Between a 130 mm swivel housing and an air cylinder sits a flange that joins them and feeds air to both sides of the piston. z = 0 is the housing face, and forward is positive.
- Housing: a 56 mm boss, 2 mm high; six M6 screws at 55.5 mm radius, every 60° from the top. Its bearing needs 0.5 mm free ahead of the boss.
- A 38 mm hub turns inside up to z = 37.5, with a 38 x 44 x 2.7 mm seal. A 31 mm nut projects from it to z = 50.5.
- Barrel: joint at z = 18, with a 45 mm pocket to z = 54.5. The last 9.3 mm hold a cushion and washer.
- Four M8 screws into the barrel at x = ±32.5, y = ±27.
- One air feed goes to the bore behind the piston, the other to a barrel passage at x = -21.5, y = 18.5.
- Two G1/8 fittings with 13 mm sealing faces; 8 bar.
- 600 a year.

Nearly every surface is round, so it is turned from 6061-T6 bar in two chuckings, then drilled from both faces and the rim, and anodised.

The spigot is 27.2 mm long, which leaves exactly 9.3 mm of the barrel's pocket for cushion and washer. Inside it a 40 mm chamber leaves a 1 mm ring gap round the hub. That gap is about 120 mm² against 12.6 mm² for the 4 mm drilling, so it does not throttle the air. The front wall has a 33 mm opening, which passes the 31 mm nut and backs the cushion. The spigot's O-ring groove lies over this thick wall, not over the thin one.

Both ports sit on the rim, 25° either side of the top, with 14 mm spot faces. One drilling runs straight into the chamber. The other slants through its own port to meet the barrel's passage, so it needs no plug.

M8 heads sink into the rear face and M6 heads into the front, so both joints close flat.

The model, in CadQuery:

```python
"""Port flange."""

import math
import cadquery as cq

STROKE = 160
RING_L = 19
REAR_L = 26
FRONT_L = 24.5
FLANGE_L = 18
BARREL_L = 207.5
REAR_AT = RING_L
FRONT_AT = REAR_AT + REAR_L
FLANGE_AT = FRONT_AT + FRONT_L
BARREL_AT = FLANGE_AT + FLANGE_L
CAP_AT = BARREL_AT + BARREL_L
HOUSING_D = 130
EDGE, LEAD = 0.3, 0.5  # broken edges, lead-in chamfers
PILOT_PLAY = 0.05
M6 = dict(d=6, pitch=1, core=5, clear=6.6, head=10, high=6, key=5, sink=11)
M8 = dict(d=8, pitch=1.25, core=6.8, clear=9, head=13, high=8, key=6, sink=14)
G18 = dict(d=9.73, pitch=0.907, core=8.8)  # ISO 228 G1/8
POINT = 140  # drills
M6_SINK, M8_SINK = 6.5, 8.5
BOLT_R = 55.5
FLANGE_BOLTS = range(0, 360, 60)
TIE_X, TIE_Y = 32.5, 27  # the barrel's four screws
TIES = [(i * TIE_X, j * TIE_Y) for i, j in ((1, 1), (-1, 1), (-1, -1), (1, -1))]
AIR_D = 4
PORT_TAP = (8.5, 11)
STROKE_PORT_Z, STROKE_PORT_ANGLE, STROKE_SPOT_D, STROKE_SPOT_DEEP = 10, 25, 14, 0.5
DUCT_X, DUCT_Y = -21.5, 18.5  # the passage to the front of the bore
CORD_ROOM = 1.2
CORD_GROOVE = 2.1
DUCT_RING_SEAT = 8
BOSS_D, BOSS_L = 56, 2  # centres the port flange
FLOAT = 0.5  # the rear bearing locates the hub; the front one's outer ring is free by so much each way
HUB_AT = -24.5
HUB_L = 131.5
HUB_NOSE_D = 38
HUB_SEAL_OD, HUB_SEAL_GROOVE, HUB_SEAL_Z = 44, 3, 3.7
SPIGOT_D, NECK_L = 45, 14  # the flange's spigot enters the barrel, and the barrel's neck the cap
SPIGOT_GROOVE_D = SPIGOT_D - 2 * CORD_ROOM
SPIGOT_GROOVE_IN = 3
FLANGE_BORE, FLANGE_END_BORE, HUB_END_GAP = 40, 33, 2
REAR_HALF_L = 16
FRONT_HALF_L = 9
PISTON_L = REAR_HALF_L + FRONT_HALF_L
PISTON_AT = CAP_AT + NECK_L - STROKE - PISTON_L
WASHER_T = 1.5
CUSHION_T = 8
CUSHION_PRELOAD = 0.2
STOP_L = WASHER_T + CUSHION_T - CUSHION_PRELOAD
BORE_Z = PISTON_AT - BARREL_AT
SPIGOT_L = BORE_Z - STOP_L


def polar(r, angle):
    return r * math.sin(math.radians(angle)), r * math.cos(math.radians(angle))


def corners(section):
    """Each corner (r, z) or (r, z, chamfer) of a closed section, as its one or two points."""
    out = []
    for k, (r, z, *size) in enumerate(section):
        ends = [section[k - 1][:2], section[(k + 1) % len(section)][:2]] if size else []
        out.append([(r + (a - r) * size[0] / math.dist((a, b), (r, z)), z + (b - z) * size[0] / math.dist((a, b), (r, z))) for a, b in ends] or [(r, z)])
    return out


def turned(section):
    """A turned piece: the section revolved about z."""
    points = [p for corner in corners(section) for p in corner]
    return cq.Workplane("XZ").polyline(points).close().revolve(360, (0, 0, 0), (0, 1, 0))


def band(inner_d, outer_d, z, length, *edge):
    """The section of a plain ring or a groove."""
    return [(inner_d / 2, z, *edge), (outer_d / 2, z, *edge), (outer_d / 2, z + length, *edge), (inner_d / 2, z + length, *edge)]


def hole(*steps, pointed=False, mouth=0):
    """A stepped hole from z = 0 down: (diameter, depth) for each step, a drill's point and a chamfered mouth."""
    first = steps[0][0] / 2
    section, top = [(0, 1), (first + mouth, 1)] + [(first + mouth, 0)] * bool(mouth), None
    for d, depth in steps:
        section += [(d / 2, -mouth)] * bool(mouth) if top is None else [(d / 2, -top)]
        section.append((d / 2, -depth))
        top = depth
    section.append((0, -top - pointed * steps[-1][0] / 2 / math.tan(math.radians(POINT / 2))))
    return turned(list(dict.fromkeys(section))).val()  # a mouth may reach the first floor


def tapped(screw, depths, mouth=EDGE):
    return hole((screw["d"], depths[0]), (screw["core"], depths[1]), pointed=True, mouth=mouth)


def on_rim(r, angle, z, lean=None):
    """A place on the rim whose z points outward, or leans so many degrees from upright."""
    normal = (*polar(1, angle if lean is None else lean), 0)
    return cq.Location(cq.Plane(origin=(*polar(r, angle), z), xDir=(0, 0, 1), normal=normal))


def bolt_circle(angles):
    return [polar(BOLT_R, a) for a in angles]


FLANGE_RECESS, NOSE_HOLE_D = BOSS_L + FLOAT, HUB_NOSE_D + 0.4
FLANGE_END = FLANGE_L + SPIGOT_L
AIR_ROOM_Z, END_WALL_Z = HUB_SEAL_Z + HUB_SEAL_GROOVE + 1, HUB_AT + HUB_L + HUB_END_GAP - FLANGE_AT
AIR_ROOM_L = END_WALL_Z - LEAD - AIR_ROOM_Z
FLANGE_SECTION = [
    (BOSS_D / 2, 0, LEAD), (HOUSING_D / 2, 0, EDGE), (HOUSING_D / 2, FLANGE_L, EDGE), ((SPIGOT_D - PILOT_PLAY) / 2, FLANGE_L),
    ((SPIGOT_D - PILOT_PLAY) / 2, FLANGE_END, LEAD), (FLANGE_END_BORE / 2, FLANGE_END, EDGE), (FLANGE_END_BORE / 2, END_WALL_Z, LEAD),
    (NOSE_HOLE_D / 2, END_WALL_Z), (NOSE_HOLE_D / 2, FLANGE_RECESS, EDGE), (BOSS_D / 2, FLANGE_RECESS)]
FLANGE_RING_Z = FLANGE_END - SPIGOT_GROOVE_IN - CORD_GROOVE
SLANT_R = HOUSING_D / 2 - PORT_TAP[1] / 2
SLANT_FROM = polar(SLANT_R, -STROKE_PORT_ANGLE)
SLANT_ANGLE = math.degrees(math.atan2(SLANT_FROM[0] - DUCT_X, SLANT_FROM[1] - DUCT_Y))
SLANT_L = math.dist(SLANT_FROM, (DUCT_X, DUCT_Y)) + AIR_D / 2
FLANGE_DUCT_L = FLANGE_L - STROKE_PORT_Z + AIR_D / 2
FAR_PILOT_L = (HOUSING_D - FLANGE_BORE) / 2 + 1

flange = turned(FLANGE_SECTION)
for groove in (band(HUB_NOSE_D, HUB_SEAL_OD, HUB_SEAL_Z, HUB_SEAL_GROOVE),
               band(HUB_NOSE_D, FLANGE_BORE, AIR_ROOM_Z, AIR_ROOM_L),  # the air's way past the hub
               band(SPIGOT_GROOVE_D, SPIGOT_D, FLANGE_RING_Z, CORD_GROOVE)):
    flange = flange.cut(turned(groove))

bolt_hole = hole((M6["sink"], M6_SINK), (M6["clear"], FLANGE_L), mouth=EDGE)
for x, y in bolt_circle(FLANGE_BOLTS):
    flange = flange.cut(bolt_hole.moved(cq.Location((x, y, FLANGE_L))))
tie_hole = hole((M8["sink"], M8_SINK), (M8["clear"], FLANGE_L), mouth=EDGE)
for x, y in TIES:
    flange = flange.cut(tie_hole.moved(cq.Location((x, y, 0), (1, 0, 0), 180)))

for side in (-1, 1):  # stroke ports, spot-faced for the fittings' seals
    spot = hole((STROKE_SPOT_D, STROKE_SPOT_DEEP), mouth=LEAD)
    flange = flange.cut(spot.moved(on_rim(HOUSING_D / 2, side * STROKE_PORT_ANGLE, STROKE_PORT_Z)))
    port = tapped(G18, PORT_TAP, LEAD)
    flange = flange.cut(port.moved(on_rim(HOUSING_D / 2 - STROKE_SPOT_DEEP, side * STROKE_PORT_ANGLE, STROKE_PORT_Z)))

# far port: behind the piston
far_pilot = hole((AIR_D, FAR_PILOT_L), pointed=True)
flange = flange.cut(far_pilot.moved(on_rim(HOUSING_D / 2, STROKE_PORT_ANGLE, STROKE_PORT_Z)))
# near port: in front of it
slant = hole((AIR_D, SLANT_L), pointed=True)
flange = flange.cut(slant.moved(on_rim(SLANT_R, -STROKE_PORT_ANGLE, STROKE_PORT_Z, SLANT_ANGLE)))
duct = hole((DUCT_RING_SEAT, CORD_ROOM), (AIR_D - 0.5, FLANGE_DUCT_L), pointed=True)
flange = flange.cut(duct.moved(cq.Location((DUCT_X, DUCT_Y, FLANGE_L))))

result = flange
```
